A small servo stands upright on a moving platform, and its two 7 mm leads need relief just above their plugs. Datum: the servo's axis, z from the platform's ball plane. The servo is 40 mm square, from z 4 to 108, with its top 2 mm set in by 1 mm all round, and has no free threads; don't drill it. Its plugs sit on the +x face, at z 56 to 82 and 93 to 105, and the leads leave upward. The -y face is free. A bought clip with an M4 screw and lock nut has to hold the leads straight over the upper outlet. For that its seat must be at y -10, facing +y, with the screw at x 13.1, z 121. The leads pull with about 5 N while the platform moves at up to 5 g. Fitters change the leads now and then. 200 a year.

With no threads to use, I strap the bracket to the servo's free face with two cable ties. They go round at z 46 and 87.5, which is below the lower plug and between the two. Notches 1 mm deep in both edges keep the ties from sliding.

It is 2 mm 5052 sheet, laser cut and bent: light, and this alloy takes a 2 mm inside radius. The lower part is as wide as the servo, 40 mm, so it can't rock under the ties.

The clip's seat lies 10 mm inside the servo's back face, so the sheet has to step over the servo's top. Two bends do that, 0.5 mm above it. Only a tab 14 mm wide, on the plugs' side, goes on up to z 128, with a 4.5 mm hole for the clip's screw. The rest is cut away to save mass.

CAD program (CadQuery, mm):

```python
"""Lead bracket. It is strapped to the servo, and holds the clip for its two leads over their plugs."""

import cadquery as cq

CLEARANCE = {3: 3.4, 4: 4.5, 5: 5.5, 6: 6.6, 8: 9}
SERVO_Z = 4
SERVO_W = 40
SERVO_L = 104
FLEX_D, LEAD_PLAY, CLIP_T, CLIP_REACH = 7, 0.1, 1.2, 14  # the servo's two leads, and their clip
CLIP_AXIS = CLIP_T + FLEX_D / 2 + LEAD_PLAY
SERVO_TIE_Z = (46, 87.5)
SERVO_TIE_W = 4.8
BRACKET_T, BRACKET_R, BRACKET_NOTCH, BRACKET_JOG, BRACKET_TAB_W = 2, 2, 1, 10, 14  # it lies on the servo's back, and steps over its top
BRACKET_LOW, BRACKET_NECK, BRACKET_WEB_Z, BRACKET_TOP = 40, (93, 99), SERVO_Z + SERVO_L + 0.5, 128
SERVO_OUTLET = (SERVO_W / 2 + FLEX_D / 2 + LEAD_PLAY, BRACKET_JOG - SERVO_W / 2 + CLIP_AXIS)  # x and y of the upper plug's outlet
SERVO_CLIP_AT = (SERVO_OUTLET[0] + FLEX_D / 2 - CLIP_REACH, 121)  # x and z of its screw


def rounded(corners):
    points = [c[:2] for c in corners]
    sketch = cq.Sketch().polygon(points + points[:1])
    for u, v, radius in corners:
        if radius:
            sketch.reset().vertices(cq.selectors.NearestToPointSelector((u, v, 0))).fillet(radius)
    return sketch.reset()


def bracket_outline(top):
    """The bracket from behind, with a notch at each side for each tie."""
    half, tab = SERVO_W / 2, SERVO_W / 2 - BRACKET_TAB_W
    return (
        rounded([(-half, BRACKET_LOW, 2), (half, BRACKET_LOW, 2), (half, top, 3), (tab, top, 3), (tab, BRACKET_NECK[1], 2), (-half, BRACKET_NECK[0], 2)])
        .push([(s * half, z) for s in (-1, 1) for z in SERVO_TIE_Z])
        .rect(2 * BRACKET_NOTCH, SERVO_TIE_W + 0.4, mode="s")
        .reset()
    )


back, face, web, t = -SERVO_W / 2, BRACKET_JOG - SERVO_W / 2, BRACKET_WEB_Z, BRACKET_T
inner, outer = BRACKET_R, BRACKET_R + t
profile = rounded([(back - t, BRACKET_LOW, 0), (back, BRACKET_LOW, 0), (back, web, inner), (face, web, outer), (face, BRACKET_TOP, 0),
                   (face - t, BRACKET_TOP, 0), (face - t, web + t, inner), (back - t, web + t, outer)])
bracket = (
    cq.Workplane("YZ")
    .placeSketch(profile)
    .extrude(SERVO_W, both=True)
    .intersect(cq.Workplane("XZ").placeSketch(bracket_outline(BRACKET_TOP)).extrude(SERVO_W, both=True))
    .copyWorkplane(cq.Workplane("XZ", origin=(0, face - t, 0)))
    .pushPoints([SERVO_CLIP_AT])
    .hole(CLEARANCE[4])
)

result = bracket
```
